Each foot of our seabed lander is a shallow steel dish, 1 m across and 4 mm thick, and it needs something beneath to keep it from sliding. Make it six a year.

Take the dish's flat underside as datum. The flat is 130 mm across, with a 40 mm hole in the middle. On top of the dish lies a hub, 16 mm thick, also with a 40 mm hole; your part should line the two up. Dish and hub are mild steel and get painted with it as one assembly.

The top 120 mm of the seabed is loose, so reach below that. On rock, the tip takes a foot's share of the weight, 1.15 kN, doubled when the lander is set down hard.

A plain cone turned from S235 bar does this. The metal matches the dish and hub, so it welds to them and takes the same paint.

It reaches 154 mm below the dish, 34 mm past the loose layer. The root is 120 mm across, leaving 5 mm of the dish's flat all round for the weld. The last 3 mm is cylindrical, so the edge there isn't sharp.

The tip is a 4 mm flat, not a point. On rock it carries 2.3 kN over 12.6 mm², or 183 MPa, just below the 195 MPa at which S235 bar this thick may yield. A sharp point would crush.

Above the root stands a 39.5 mm pilot, 14 mm long. It passes through the 4 mm dish and 10 mm into the hub, which centres both for welding. A 1 mm chamfer leads it in. Cone and pilot are turned in one chucking.

The part in CadQuery (millimetres):

```python
"""Spike, tip down: z is up from the tip, and the dish's flat underside lies at z = 154."""

import cadquery as cq

SPIKE_D, SPIKE_L, SPIKE_TIP = 120, 154, 4
SPIKE_PILOT, SPIKE_PILOT_L = 40, 14

pilot, top = SPIKE_PILOT - 0.5, SPIKE_L + SPIKE_PILOT_L
spike = (
    cq.Workplane("XZ")
    .polyline([
        (0, 0),
        (SPIKE_TIP / 2, 0),
        (SPIKE_D / 2, SPIKE_L - 3),
        (SPIKE_D / 2, SPIKE_L),
        (pilot / 2, SPIKE_L),
        (pilot / 2, top),
        (0, top),
    ])
    .close()
    .revolve(360, (0, 0, 0), (0, 1, 0))
    .faces(">Z")
    .edges()
    .chamfer(1)
)

result = spike
```
